An action camera of 59 x 41 mm lies on its back on this part, looking up from a drone's gimbal. Datum: the camera's inner end, x outward along its length.

- The tray's top is 12.5 mm below the pitch axis, which runs along x and crosses the roll axis at x 13.
- The pitch lever ends on the tray's top at x -4.15. It is 12 mm wide and 4.5 mm thick, with two M2 threads 3 mm either side of the middle.
- A sensor case 14 mm wide is clamped underneath at x 24.
- A 1 mm lead passes from below up to the camera at x 38, 6 mm off the middle.
- At 45° of roll and any pitch, nothing may dip below the level of the hub's top, 49 mm below the roll axis.
- Camera, clamp and sensor weigh 0.1 kg; drops reach 6.5 g.
- Needed: 100 a year, as light as practical.

The camera and the lever share one plane on top, and the sensor's case bears on a parallel one underneath, so a flat plate is enough: 2.5 mm 6061-T6, laser-cut.

The plate is 61 x 41 mm, with a 12 mm wide tongue under the pitch lever and two 2.2 mm screw holes in it. That tongue is the weak spot. In a drop 6.4 N acts about 34 mm from the screws, and the section between the holes sees 27 MPa.

Square outer corners would swing 52 mm below the roll axis at 45° of roll, 3 mm too low. Cutting them off by 6.5 mm brings the lowest point up to about 48 mm.

Two windows save weight, 9 and 20 mm long and 29 mm wide. The 20 mm between them stays solid for the sensor's case. The larger window also lets the camera's lead through at x 38. Its corners, like the plate's outer ones, have a 3 mm radius.

The part in CadQuery (millimetres):

```python
"""Camera tray. Its top is z = 0, and the camera's end lies at x = 0."""

import cadquery as cq

CLEAR = {1.6: 1.8, 2: 2.2, 2.5: 2.7, 3: 3.2}  # ISO 273 clearance holes: medium for M1.6, fine for the rest
CAM_H = 41
CAN_L = 20
LINK_GAP = 0.6
LINK_T = 4.5
LINK_W = 12
LINK_SCREW = 3
LINK_FACE = CAN_L + LINK_GAP + LINK_T
CIRCLIP_GROOVE_W = 0.7
CIRCLIP_EDGE = 0.8
SHAFT_END = LINK_FACE + CIRCLIP_GROOVE_W + CIRCLIP_EDGE
CRADLE_LUG = SHAFT_END + 0.4 - LINK_FACE + LINK_T / 2  # from the lever's middle to the camera
CRADLE_T = 2.5
CRADLE_L = 61
CRADLE_CORNER = 6.5

lug_l = CRADLE_LUG + LINK_T / 2 + 0.3
lug = cq.Workplane("XY", origin=(-lug_l, 0, -CRADLE_T)).box(
    lug_l, LINK_W, CRADLE_T, centered=(False, True, False)
)

windows = (
    cq.Workplane("XY")
    .moveTo(9.5, 0)
    .rect(9, CAM_H - 12)
    .moveTo(44, 0)
    .rect(20, CAM_H - 12)
    .extrude(-CRADLE_T)
    .edges("|Z")
    .fillet(3)
)

tray = (
    cq.Workplane("XY", origin=(0, 0, -CRADLE_T))
    .box(CRADLE_L, CAM_H, CRADLE_T, centered=(False, True, False))
    .edges("|Z and >X")
    .chamfer(CRADLE_CORNER)  # clears the hub at full roll
    .edges("|Z")
    .fillet(3)
    .union(lug)
    .cut(windows)
    .faces(">Z")
    .workplane(origin=(0, 0, 0))
    .pushPoints([(-CRADLE_LUG, -LINK_SCREW), (-CRADLE_LUG, LINK_SCREW)])
    .hole(CLEAR[2])
)

result = tray
```
